A small servo motor lies across a robot's forearm and drives the wrist by a toothed belt. It needs a mount that also tightens the belt by about 1 mm either way. With the motor's axis as datum, the forearm's flat side has four M3 threads at ±20 mm along the belt and ±29 across it, round an opening 46 mm high. The motor's 40 mm square body hangs inward through the opening; it has a 30 mm pilot and four M3 clearance holes on a 46 circle, at 45 degrees. The belt runs 16.75 mm out from the motor's flange face and pulls with up to 140 N. The pulley's hub begins 3 mm from that face. We need 300 mounts a year.

The motor's four screws come through its flange from behind, so the mount itself must hold their threads. A flat plate of 3 mm steel is enough: an M3 thread gets six turns, which I wouldn't trust in aluminium of that thickness.

The plate is 56 × 68 mm, laser cut and zinc plated. It bridges the 46 mm opening and bears on the forearm above and below. A 30.2 mm hole takes the motor's pilot.

Four slots let the screws travel 2 mm in the belt's direction, 1 mm each way from the middle. The fitter slides plate and motor together, then locks them. The belt's pull tips the plate by 140 N × 16.75 mm = 2.3 N m, which the screws take over their 40 mm spacing.

The model, in FreeCAD:

```python
"""J5 motor plate."""

import math
import FreeCAD as App
import Part
from FreeCAD import Vector

CLEAR = {3: 3.4}
SHEET = 3
MOTOR_100 = {"pilot": 30, "circle": 46, "m": 3}
SLOT = 2  # travel for tightening a belt
J5_PLATE_SIZE, J5_PLATE_SCREWS = (56, 68), (40, 58)


def polar(r, angle):
    return r * math.cos(math.radians(angle)), r * math.sin(math.radians(angle))


def ring(count, circle, start=0):
    return [polar(circle / 2, start + 360 * k / count) for k in range(count)]


def grid(width, height):
    return [(i * width / 2, j * height / 2) for i in (-1, 1) for j in (-1, 1)]


def slot(x, y, length, width):
    a, r = length / 2, width / 2
    outline = Part.Wire([
        Part.LineSegment(Vector(x - a, y - r, 0), Vector(x + a, y - r, 0)).toShape(),
        Part.Arc(Vector(x + a, y - r, 0), Vector(x + a + r, y, 0), Vector(x + a, y + r, 0)).toShape(),
        Part.LineSegment(Vector(x + a, y + r, 0), Vector(x - a, y + r, 0)).toShape(),
        Part.Arc(Vector(x - a, y + r, 0), Vector(x - a - r, y, 0), Vector(x - a, y - r, 0)).toShape(),
    ])
    return Part.Face(outline).extrude(Vector(0, 0, SHEET))


width, height = J5_PLATE_SIZE
plate = Part.makeBox(width, height, SHEET, Vector(-width / 2, -height / 2, 0))
corners = [e for e in plate.Edges if e.BoundBox.ZLength > SHEET / 2]
plate = plate.makeFillet(5, corners)

holes = [Part.makeCylinder(MOTOR_100["pilot"] / 2 + 0.1, SHEET)]
holes += [slot(x, y, SLOT, CLEAR[3]) for x, y in grid(*J5_PLATE_SCREWS)]
holes += [Part.makeCylinder(MOTOR_100["m"] / 2, SHEET, Vector(x, y, 0)) for x, y in ring(4, MOTOR_100["circle"], 45)]

result = plate.cut(holes)
Part.show(result)
```
